Design the foot under one corner of a 600 kg machine frame. It ties a post to two rails and stands on the floor. Two corners of each machine take this hand, so 24 a year.

Take the frame's outer corner as the datum, x along the front and y along the side. The post covers 45 × 100 mm there, with an outer corner of radius 30. One rail continues along x and the other along y, both 45 mm deep. All three end at the same level, 15 mm above the floor.

They have M8 threads from below: the post at (30, 85), the front rail at (65, 30) and (105, 30), the side rail at (30, 120) and (30, 162). On an uneven floor the machine may rock onto two corners. Nothing may stick out under the foot or past the frame's outer faces.

A flat plate does this, laser-cut from 15 mm 6061-T6, then drilled, countersunk and anodised.

It measures 122 × 180 mm, which leaves 17 and 18 mm beyond the last screws. The outer corner repeats the post's radius of 30, so no edge stands out. The inner corner is cut back with a radius of 60, since no screw is there.

All five M8 holes are countersunk from below, and the heads finish flush with the floor face. The countersinks are 4.5 mm deep, which leaves 10.5 mm of metal under each head.

If the machine rocks onto two feet, each carries 600 × 9.81 / 2 = 2,940 N. On about 19,700 mm² of remaining face that is 0.15 MPa. Post and rails bear directly on the plate, so it hardly bends.

The model, in FreeCAD:

```python
"""Left foot plate."""

import FreeCAD as App
import Part
from FreeCAD import Vector

EDGE_R = 30
FOOT_T = 15
LINE, POST_CORE = 30, 85  # screw line from the outer face; the post's end screws
FOOT, FOOT_SCREWS = (122, 180), [(LINE, POST_CORE), (65, LINE), (105, LINE), (LINE, 120), (LINE, 162)]
CLEAR = {3: 3.4, 4: 4.5, 5: 5.5, 6: 6.6, 8: 9, 12: 13.5}


def prism(corners, z0, z1):
    """An upright prism through corners (x, y, radius)."""
    points = [Vector(x, y, z0) for x, y, r in corners]
    solid = Part.Face(Part.makePolygon(points + points[:1])).extrude(Vector(0, 0, z1 - z0))
    for x, y, r in corners:
        middle = Vector(x, y, (z0 + z1) / 2)
        solid = solid.makeFillet(r, [e for e in solid.Edges if e.CenterOfMass.distanceToPoint(middle) < 1e-4])
    return solid


def sunk(m, deep, x, y):
    """A clearance hole up from the underside, countersunk for ISO 10642."""
    r, head = CLEAR[m] / 2, 1.12 * m
    cone = Part.makeCone(head, r, head - r, Vector(x, y, 0))
    return cone.fuse(Part.makeCylinder(r, deep - (head - r), Vector(x, y, head - r)))


hand = 1

w, d = FOOT
part = prism([(0, 0, EDGE_R), (hand * w, 0, 4), (hand * w, d, 60), (0, d, 4)], 0, FOOT_T)
for x, y in FOOT_SCREWS:
    part = part.cut(sunk(8, FOOT_T, hand * x, y))

result = part.removeSplitter()
Part.show(result)
```
